A prosthetic hand turns on its forearm socket by a 24.9 mm aluminium spigot, and this part carries that turn inside an aluminium ring. Measured back from the hand's flat platform, the ring's front face lies at 0.4 mm and must never touch the platform; a recess 37 mm across has its floor at 1 mm, and a 29 mm bore runs on to 5.5 mm, where a friction washer presses on the ring's rear face. Four countersunk screws sit in the platform's face, partly under this part; their holes are 5.6 mm across and their heads lie 0.1 mm below the face. Springs pull hand and ring together with 330 N, the wearer turns the hand 90° each way without any greasing, the joint should hold about 2 N m with half of it from the front face, and 150 are needed a year.

The part has to run dry on aluminium, both round the spigot and, under a steady 330 N, against the platform. Acetal does this without grease, and it turns easily from bar.

A flange 36 mm across and 1 mm thick sits in the recess and stands 0.4 mm proud of the ring, which keeps the two metal faces that far apart. Its face measures about 490 mm², of which the platform's screw holes leave about 430 to carry the 330 N, or 0.8 MPa. At a friction of 0.2 and a mean radius of 15.5 mm it gives 1 N m, the half that is asked.

The body is 29.06 mm across, a light press in the 29 mm bore. The 25 mm bore leaves 0.1 mm of play on the spigot, so even if the whole 0.06 mm of squeeze reaches it, the spigot still turns. The body ends at 5.3 mm, 0.2 short of the ring's rear face, so the friction washer bears on the ring and not on the bush. A 0.5 mm chamfer at the front clears the spigot's root.

CAD program (CadQuery, mm):

```python
"""Wrist bush."""

import cadquery as cq

TIGHT = 0.03  # on the body's radius, for a light press in the ring
EDGE = 0.3  # lead-in of shafts, bushes and their seats
WRIST_D = 25
WRIST_BUSH_D = 29
WRIST_FLANGE_D = 36
WASHER_T = 1
RING_WEB = 5.5

r, end = WRIST_BUSH_D / 2 + TIGHT, 0.2 - RING_WEB

result = (
    cq.Workplane("XZ")
    .polyline(
        [
            (WRIST_D / 2, -0.5),
            (WRIST_D / 2 + 0.5, 0),
            (WRIST_FLANGE_D / 2, 0),
            (WRIST_FLANGE_D / 2, -WASHER_T),
            (r, -WASHER_T),
            (r, end + EDGE),
            (r - EDGE, end),
            (WRIST_D / 2, end),
        ]
    )
    .close()
    .revolve(360, (0, 0, 0), (0, 1, 0))
)
```
